The drive wheels of a 9 kg indoor robot have tyres cut from flat rubber. The hub joins these to the shaft.

- Two tyre rings sit side by side, each 6 mm thick with a 54 mm bore and six inward keys, 6 mm wide and 3 mm high.
- A flat 62 mm cap closes the free end of the tyre stack with three 2.2 mm screws on a 20 mm radius. The hub must hold the other end.
- The steel shaft ends in a knurl, 5.06 mm across and 14 mm long. Behind it a 6 mm shoulder stops the hub. An M3 screw in its end keeps the hub on.
- Peak torque is 0.7 N m in both directions, without play on the shaft, since an encoder on the motor measures the travel.
- The gear case begins 15 mm from the cap's seat.
- Quantity: ten a year.

Keys on the tyres ask for matching keyways, which a print gives at no cost. The hub is PETG, printed solid with its flange on the bed.

The body is 54 mm across and 12 mm thick, the width of both rings. Six keyways, 6.2 mm wide and 3.2 mm deep, take the torque: 0.7 N m at 25.5 mm, halfway up the keys, is 27 N shared between all of them. A 62 x 2 mm flange holds the tyres on the case side and stays 1 mm clear of the case.

The bore is reamed to 5 mm and pressed on the 5.06 mm knurl, so there is no play. Over 14 mm of length the peak torque shears the plastic there with only about 1.3 MPa. A chamfer starts the shaft straight. Three 15 mm holes take out material between the cap's screw holes.

CAD program (FreeCAD, mm):

```python
"""Wheel hub, drawn flange up: z = 0 is the near face of the gear case, and the cap's seat lies at z = -15."""

import math
import FreeCAD as App
import Part
from FreeCAD import Vector


def polar(radius, degrees):
    return radius * math.cos(math.radians(degrees)), radius * math.sin(math.radians(degrees))


SMALL_PILOT = 1.9
LEAD_IN = 0.4
WHEEL_MID = -9  # middle of the two tyre rings
HUB_BORE = 5
TYRE_T = 6
TYRE_BORE = 54
KEYS, KEY_W, KEY_H = 6, 6, 3
HUB_FLANGE_D = 62
HUB_FLANGE_T = 2
CAP_SCREW_R = 20
HUB_Z, HUB_TOP = WHEEL_MID - TYRE_T, WHEEL_MID + TYRE_T + HUB_FLANGE_T
CAP_SCREWS = [polar(CAP_SCREW_R, 30 + 120 * k) for k in range(3)]


def rounds(d, z0, z1, spots=((0, 0),)):
    """Upright bosses, or holes, from z0 to z1."""
    return [Part.makeCylinder(d / 2, z1 - z0, Vector(x, y, z0)) for x, y in spots]


def lead_in(d, z):
    """Chamfers the mouth of a seat that opens upward at z."""
    return Part.makeCone(d / 2, d / 2 + LEAD_IN, LEAD_IN, Vector(0, 0, z - LEAD_IN))


key = Part.makeBox(
    2 * KEY_H + 0.4,
    KEY_W + 0.2,
    2 * TYRE_T,
    Vector(TYRE_BORE / 2 - KEY_H - 0.2, -(KEY_W + 0.2) / 2, HUB_Z),
)
keys = [key.rotated(Vector(0, 0, 0), Vector(0, 0, 1), 360 / KEYS * k) for k in range(KEYS)]

hub = Part.makeCylinder(TYRE_BORE / 2, 2 * TYRE_T, Vector(0, 0, HUB_Z)).cut(keys)
hub = hub.fuse(rounds(HUB_FLANGE_D, HUB_TOP - HUB_FLANGE_T, HUB_TOP)).removeSplitter()
hub = hub.cut(rounds(15, HUB_Z, HUB_TOP, [polar(14.5, 90 + 120 * k) for k in range(3)]))
hub = hub.cut(rounds(HUB_BORE, HUB_Z, HUB_TOP))
hub = hub.cut(lead_in(HUB_BORE - LEAD_IN, HUB_TOP))
hub = hub.cut(rounds(SMALL_PILOT, HUB_Z, HUB_Z + 9, CAP_SCREWS))

result = hub
Part.show(result)
```
